We need the lower end shield of a vertical 1.5 kW motor, 600 a year. It centres the motor on a steel flange and holds the shaft's locating bearing.

Datum: the flange's top face, z up. The flange has a 155 mm bore, 7 mm deep, and six M5 threads on a 170 mm circle from 30°; their screws go in from above. The motor frame's lower face stands at z = 8, with a 124 mm bore 5 mm deep. Four M5 tie bolts come down on a 143 mm circle from 45° and end at z = -2. The bearing is a 6206, 62 × 16 mm, with its top at z = 2. The shaft's 38 mm collar stands on it, and the winding, 112 mm across, reaches down to z = 13.

In an emergency stop the bearing passes on 1.7 kN sideways and 0.36 kN along the shaft, either way. Parts that turn below leave room to z = -8, and to z = -20 within 45 mm of the axis. The place is dry and indoors.

The shield must hold three fits true to one axis: flange, frame and bearing. It is sand cast in A356, which suits 600 a year and keeps the motor light. The flange spigot and bearing seat are turned in one chucking.

The spigots are 154.96 and 123.96 mm, 0.04 under their bores. The disc is 184 mm across and 8 mm thick, so M5 heads sink flush into counterbores 5 mm deep. Inside the frame the web runs from z = -6 to 6.

A 78 mm nose carries the bearing down to z = -18.5, within the room. Upward thrust goes into a lip of 52 mm bore above the bearing, downward thrust into a circlip in a 65 mm groove. The tie bolts screw straight into the shield: the metal is 14 mm deep there, and they use 10 mm of it.

The model, in build123d:

```python
"""Lower end shield."""

import math
from build123d import *

SLIP = 0.04  # comes off every spigot
CLEARANCE = {3: 3.4, 4: 4.5, 5: 5.5, 6: 6.6, 8: 9}
BEARING_6206 = (30, 62, 16, 9.5, 9)
CLIP_62 = (65, 2.15, 2, 7.3, 5.5, 8.1)
BASE_D, BASE_T = 184, 8
BASE_PCD, BASE_SCREWS, BASE_COUNTERBORE = 170, 6, (9.5, 5)  # a straight driver reaches the screws past the motor
BASE_SPIGOT_D, BASE_SPIGOT_L, BASE_NOSE_D, BASE_NOSE_L, BASE_SEAT, BASE_FLOOR, BASE_LIP_D = 155, 6, 78, 18.5, 2, 6, 52
FRAME_FOOT_BORE = 124
FRAME_SPIGOT_L = 4
FRAME_SPIGOT_BORE = 118
TIE_PCD = 143
TIE_BOLTS = 4


def polar(r, degrees):
    return r * math.cos(math.radians(degrees)), r * math.sin(math.radians(degrees))


def bolt_circle(pcd, count, first=0, step=None):
    return [polar(pcd / 2, first + k * (step or 360 / count)) for k in range(count)]


def trace(points):
    """The lines (a, b) and arcs (a, middle, b) of a closed outline. A corner may end in "C", size (a chamfer) or "R", size (a radius)."""
    stops = []
    for before, point, after in zip(points[-1:] + points[:-1], points, points[1:] + points[:1]):
        here = complex(*point[:2])
        if len(point) == 2:
            stops.append([here])
            continue
        back, on = ((complex(*p[:2]) - here) / abs(complex(*p[:2]) - here) for p in (before, after))
        half = math.acos((back / on).real) / 2
        if point[2] == "C":
            stops.append([here + back * point[3], here + on * point[3]])
        else:
            reach, crown = point[3] / math.tan(half), point[3] / math.sin(half) - point[3]
            stops.append([here + back * reach, here + (back + on) / abs(back + on) * crown, here + on * reach])
    runs = [run for stop, after in zip(stops, stops[1:] + stops[:1]) for run in (stop, [stop[-1], after[0]]) if abs(run[0] - run[-1]) > 1e-6]
    return [[(p.real, p.imag) for p in run] for run in runs]


def sketch(points, plane=Plane.XY):
    edges = [Edge.make_line(*run) if len(run) == 2 else Edge.make_three_point_arc(*run) for run in trace(points)]
    return plane * Face(Wire(edges))


def half_section(points):
    """(radius, z) points, to be revolved about Z."""
    return sketch(points, Plane.XZ)


BASE_PLACES = bolt_circle(BASE_PCD, BASE_SCREWS, 30)


def lower_shield_outline():
    """From the face that lies on the flange."""
    seat, clip, spigot, inner = BEARING_6206[1] / 2, BASE_SEAT - BEARING_6206[2], (BASE_SPIGOT_D - SLIP) / 2, (FRAME_FOOT_BORE - SLIP) / 2
    return [(seat, -BASE_NOSE_L, "C", 0.7), (BASE_NOSE_D / 2, -BASE_NOSE_L, "C", 1), (BASE_NOSE_D / 2, -BASE_SPIGOT_L, "R", 4), (spigot, -BASE_SPIGOT_L, "C", 0.7), (spigot, 0), (BASE_D / 2, 0, "C", 0.5), (BASE_D / 2, BASE_T, "R", 2),
            (inner, BASE_T), (inner, BASE_T + FRAME_SPIGOT_L, "C", 0.7), (FRAME_SPIGOT_BORE / 2, BASE_T + FRAME_SPIGOT_L), (FRAME_SPIGOT_BORE / 2, BASE_FLOOR, "R", 2), (BASE_LIP_D / 2, BASE_FLOOR), (BASE_LIP_D / 2, BASE_SEAT), (seat, BASE_SEAT),
            (seat, clip), (CLIP_62[0] / 2, clip), (CLIP_62[0] / 2, clip - CLIP_62[1]), (seat, clip - CLIP_62[1])]


TIE_PLACES = bolt_circle(TIE_PCD, TIE_BOLTS, 45)

with BuildPart() as shield:
    revolve(half_section(lower_shield_outline()), Axis.Z)
    with Locations((0, 0, BASE_T)), Locations(*BASE_PLACES):
        CounterBoreHole(CLEARANCE[5] / 2, BASE_COUNTERBORE[0] / 2, BASE_COUNTERBORE[1])
    with Locations(*TIE_PLACES):
        Hole(5 / 2)

result = shield.part
```
